A filter element has to stand sealed on the clean outlet of its bowl, out of the dirt that settles on the floor. Please design the piece it stands on.

Datum: the bowl's floor, on its axis. The bowl is 49 inside. Its floor has a G1/2 thread, of which the top 14 mm are free; clean oil leaves through it, 21 L/min. The element's end cap must rest 20 above the floor. Under the cap is a nipple 21.8 in diameter and 13 long, with a 1.5 mm O-ring in a groove of 19.6 floor diameter, centred 9 below the cap. The element is dropped in from above, out of sight, and may come down 2.5 mm off centre. The piece is tightened from above with a socket. Oil up to 60 °C at 3 bar. 300 a year.

Hexagon bar, 32 across flats, saves milling any flats: the whole 20 mm height is the spanner grip. Its corners leave 6 mm all round in the bowl for a socket. It is turned from 6061.

The top is bored 22 for the nipple, which squeezes the O-ring from 1.5 to 1.2. The bore is 15 deep, so the 13 mm nipple ends 2 short of its floor and the cap can rest on the rim.

A funnel widens the top 5 mm to 28. It catches a nipple that is 3.1 off centre, more than the 2.5 the bowl allows, and ends above the O-ring's place.

Below, a stud 12 long with a thread relief under the hexagon screws into the floor. The 14 mm passage carries the oil at 2.3 m/s. Round the hexagon, some 20 cm³ of dirt can settle below the rim.

The model, in FreeCAD:

```python
"""Standpipe. It holds the clean outlet above the settled dirt, and its funnel catches the element wherever the bowl lets it fall."""

from math import cos, pi, radians, sin, tan
import FreeCAD as App
import Part
from FreeCAD import Vector

G12 = (20.96, 1.814)
HEX_FACE = 0.96
HEX_CHAMFER = 30
THREAD_CHAMFER = 1
THREAD_RELIEF_L = 3
STANDPIPE_AF, STANDPIPE_H, STANDPIPE_STUD_L, STANDPIPE_NECK_D, STANDPIPE_BORE = 32, 20, 12, 18.4, 14
STANDPIPE_SEAT_D, STANDPIPE_SEAT_L, FUNNEL_D, FUNNEL_L = 22, 15, 28, 5


def rod(d, z0, z1):
    return Part.makeCylinder(d / 2, abs(z1 - z0), Vector(0, 0, min(z0, z1)))


def cone(d0, d1, z0, z1):
    (z0, d0), (z1, d1) = sorted(((z0, d0), (z1, d1)))
    return Part.makeCone(d0 / 2, d1 / 2, z1 - z0, Vector(0, 0, z0))


def hexagon(af, z0, z1):
    """A hexagon with its corners turned off."""
    face = af * HEX_FACE
    r = af / 2 / cos(pi / 6)
    points = [Vector(r * cos(k * pi / 3), r * sin(k * pi / 3), z0) for k in range(6)]
    prism = Part.Face(Part.makePolygon(points + points[:1])).extrude(Vector(0, 0, z1 - z0))
    wide = face + 2 * (z1 - z0) / tan(radians(HEX_CHAMFER))
    return prism.common(cone(face, wide, z0, z1)).common(cone(wide, face, z0, z1))


stud = rod(G12[0], -STANDPIPE_STUD_L, -THREAD_RELIEF_L)
stud = stud.makeChamfer(THREAD_CHAMFER, [e for e in stud.Edges if abs(e.CenterOfMass.z + STANDPIPE_STUD_L) < 1e-3])
neck = rod(STANDPIPE_NECK_D, -THREAD_RELIEF_L, 0)
body = stud.multiFuse([neck, hexagon(STANDPIPE_AF, 0, STANDPIPE_H)]).removeSplitter()

body = body.cut(rod(STANDPIPE_BORE, -STANDPIPE_STUD_L, STANDPIPE_H))
body = body.cut(rod(STANDPIPE_SEAT_D, STANDPIPE_H - STANDPIPE_SEAT_L, STANDPIPE_H))  # takes the element's nipple and its O-ring
body = body.cut(cone(FUNNEL_D, STANDPIPE_SEAT_D, STANDPIPE_H, STANDPIPE_H - FUNNEL_L))

result = body.removeSplitter()
Part.show(result)
```
